Joins post and arm of a welding torch stand, guides both and locks both by hand. From the post's axis at arm height: x along the arm, y toward the arm, z up.

- Post: 30 mm, upright. Its rack, 8 wide, faces +x with tooth tips at 20.4.
- Arm: 20 mm, along x at y = 47. Its rack, 8 wide, faces the post with tips 15.1 from the arm's axis.
- Two pinions, 14.6 across and 10 wide, on 8 mm shafts. One runs along y at x = 25.7, its knob toward -y. The other is upright at x = -30, y = 26.6, its knob below. Each knob side has a bush 15.04 mm outside, its flange seated 22 from the pinion's middle.
- Load: 20 N at the torch, up to 340 mm from the post; about 50 N hangs on the clamp in all.
- Dusty, used with gloves. 300 a year.

Four bores cross in three directions, which would waste most of a solid block. An A356 investment casting gives the outside in one piece; it is cast solid, and bores, slots and threads are machined. At a sharp inside corner the casting may tear as it cools, so the wax die has a radius of 2 mm at all of them. The program draws it at the four where lug and rack housing leave the sleeve. Where web, barrel and bosses join the sleeve and each other, it draws the corners plain, and the casting drawing, which goes to the toolmaker with the model, carries the usual note for them: "Inside corners without a size R2". The upright pinion's boss stands only 0.5 mm from the barrel's end, so there the radius runs out into the end face.

The post's sleeve is 44 across and 48 high, leaving 7 mm round a 30.1 bore. It is slit 2 mm wide, away from the rack. An M6 wing screw through the lug closes it, with an M4 screw above and below to set the sliding fit.

The arm's barrel is 32 across and 72 long, so it guides a far-reaching arm; its wall is 6. Two bosses carry M6 threads for wing screws that bear on the arm.

Slots 8.3 wide are broached for the racks and clear their teeth by 0.3 mm. Each pinion boss is 23 across. It is bored 15 for the bush and pinion from the knob's side, then 8 beyond, so the shaft is held on both sides of its teeth. The post's and arm's bores are chamfered at one mouth.

The part in build123d (millimetres):

```python
"""Cross clamp."""

from build123d import *

EDGE = 0.5  # lead-in chamfer
CAST_R = 2  # all inside corners of the casting; drawn where lug and rack housing meet the round sleeve, by the drawing's note elsewhere
CLEAR = {2.5: 2.9, 3: 3.4, 4: 4.5, 5: 5.5, 6: 6.6, 8: 9}
POST_D = 30
ARM_OFF = 47
ARM_D = 20
RACK_M = 1
RACK_W = 8
RACK_H = 6
POST_FLAT = 14.4
ARM_FLAT = 9.1
FEED_Z, FEED_SHIFT, FEED_W, FEED_D, FEED_BOSS, FEED_BOSS_L, FEED_BUSH = 12, 0.3, 10, 8, 24, 22, 15
FEED_PINION_X = -30
FEED_CD = RACK_H - RACK_M + RACK_M * (FEED_Z / 2 + FEED_SHIFT)
SLEEVE_D, SLEEVE_H, LUG_X, LUG_W, CLAMP_SCREW_X, CLAMP_SET_Z, SLIT = 44, 48, -38, 20, -29, 17, 2
BARREL_D, BARREL_X, LOCKS_X, LOCK_BOSS, RACK_PLAY = 32, (-42, 30), (-12, 21), 22, 0.3
UP, DOWN = (Align.CENTER, Align.CENTER, Align.MIN), (Align.CENTER, Align.CENTER, Align.MAX)


def holes(points, d, depth=None, plane=Plane.XY):
    """Round holes from a plane downward; without a depth, right through."""
    with Locations(plane), Locations(*points):
        Cylinder(d / 2, depth, align=DOWN, mode=Mode.SUBTRACT) if depth else Hole(d / 2)


def lead_ins(points, d, plane):
    """Chamfers at the mouths of holes in a plane."""
    with Locations(plane), Locations(*points):
        Cone(d / 2, d / 2 + EDGE, EDGE, align=DOWN, mode=Mode.SUBTRACT)


def below(z):
    """A face that looks down."""
    return Plane((0, 0, z), (1, 0, 0), (0, 0, -1))


def facing(origin, normal):
    return Plane(origin, z_dir=normal)


def keyway(width, to):
    with BuildSketch() as way:
        Rectangle(to, width, align=(Align.MIN, Align.CENTER))
    return way.sketch


LIFT_PINION_X, FEED_PINION_Y, FEED_BACK = POST_FLAT + FEED_CD, ARM_OFF - ARM_FLAT - FEED_CD, 15
LIFT_SLOT, FEED_SLOT, RACK_SLOT_W = POST_FLAT + RACK_H + RACK_PLAY, ARM_FLAT + RACK_H + RACK_PLAY, RACK_W + RACK_PLAY
LIFT_FACE, FEED_FACE = facing((LIFT_PINION_X, -FEED_BOSS_L, 0), (0, -1, 0)), facing((FEED_PINION_X, FEED_PINION_Y, -FEED_BOSS_L), (0, 0, -1))
LOCK_FACES = [facing((x, ARM_OFF + LOCK_BOSS, 0), (0, 1, 0)) for x in LOCKS_X]
POST_MOUTH, ARM_MOUTH = below(-SLEEVE_H / 2), Plane((BARREL_X[0], ARM_OFF, 0), (0, -1, 0), (-1, 0, 0))  # x points into the rack's slot
PINION_ROOM = FEED_BOSS_L + FEED_W / 2 + 0.2


def cross_clamp_casting():
    with BuildPart() as casting:
        with BuildSketch() as sleeve:
            Circle(SLEEVE_D / 2)
            with Locations((LUG_X, 0)):
                RectangleRounded(LIFT_SLOT + 5 - LUG_X, LUG_W, 3, align=(Align.MIN, Align.CENTER))
            fillet(sleeve.vertices().filter_by_position(Axis.X, 1 - SLEEVE_D / 2, SLEEVE_D / 2 - 1), CAST_R)
        extrude(amount=SLEEVE_H / 2, both=True)
        with Locations(Plane.YZ.offset(BARREL_X[0])), Locations((ARM_OFF, 0)):
            Cylinder(BARREL_D / 2, BARREL_X[1] - BARREL_X[0], align=UP)
            with Locations((-FEED_SLOT / 2 - 2, 0)):
                Box(FEED_SLOT + 4, RACK_W + 9, BARREL_X[1] - BARREL_X[0], align=UP)
        with Locations((0, ARM_OFF / 2)):
            Box(SLEEVE_D / 2, ARM_OFF / 2, BARREL_D / 2 + 4)
        with Locations(LIFT_FACE, FEED_FACE):
            Cylinder(FEED_BOSS / 2 - 0.5, FEED_BOSS_L + FEED_BACK, align=DOWN)
        with Locations(*LOCK_FACES):
            Cylinder(7, LOCK_BOSS, align=DOWN)
    return casting.part


with BuildPart() as clamp:
    add(cross_clamp_casting())
    holes([(0, 0)], POST_D + 0.1)
    extrude(keyway(RACK_SLOT_W, LIFT_SLOT), SLEEVE_H, both=True, mode=Mode.SUBTRACT)
    holes([(ARM_OFF, 0)], ARM_D + 0.1, plane=Plane.YZ)
    with Locations((0, ARM_OFF - FEED_SLOT / 2)):
        Box(4 * BARREL_D, FEED_SLOT, RACK_SLOT_W, mode=Mode.SUBTRACT)
    for mouth, d, slot in ((POST_MOUTH, POST_D, LIFT_SLOT), (ARM_MOUTH, ARM_D, FEED_SLOT)):
        lead_ins([(0, 0)], d + 0.1, mouth)
        extrude(mouth * keyway(RACK_SLOT_W + 2 * EDGE, slot + EDGE), EDGE, dir=-mouth.z_dir, taper=45, mode=Mode.SUBTRACT)
    for face in (LIFT_FACE, FEED_FACE):
        holes([(0, 0)], FEED_BUSH, PINION_ROOM, face)
        lead_ins([(0, 0)], FEED_BUSH, face)
        holes([(0, 0)], FEED_D, FEED_BOSS_L + FEED_BACK, face)
    Box(-LUG_X, SLIT, SLEEVE_H, align=(Align.MAX, Align.CENTER, Align.CENTER), mode=Mode.SUBTRACT)
    for points, d in (([(CLAMP_SCREW_X, 0)], 6), ([(CLAMP_SCREW_X, -CLAMP_SET_Z), (CLAMP_SCREW_X, CLAMP_SET_Z)], 4)):
        holes(points, d, LUG_W, Plane.XZ.offset(LUG_W / 2))
        holes(points, CLEAR[d], LUG_W / 2, Plane.XZ.offset(LUG_W / 2))
    for face in LOCK_FACES:
        holes([(0, 0)], 6, LOCK_BOSS, face)

result = clamp.part
```
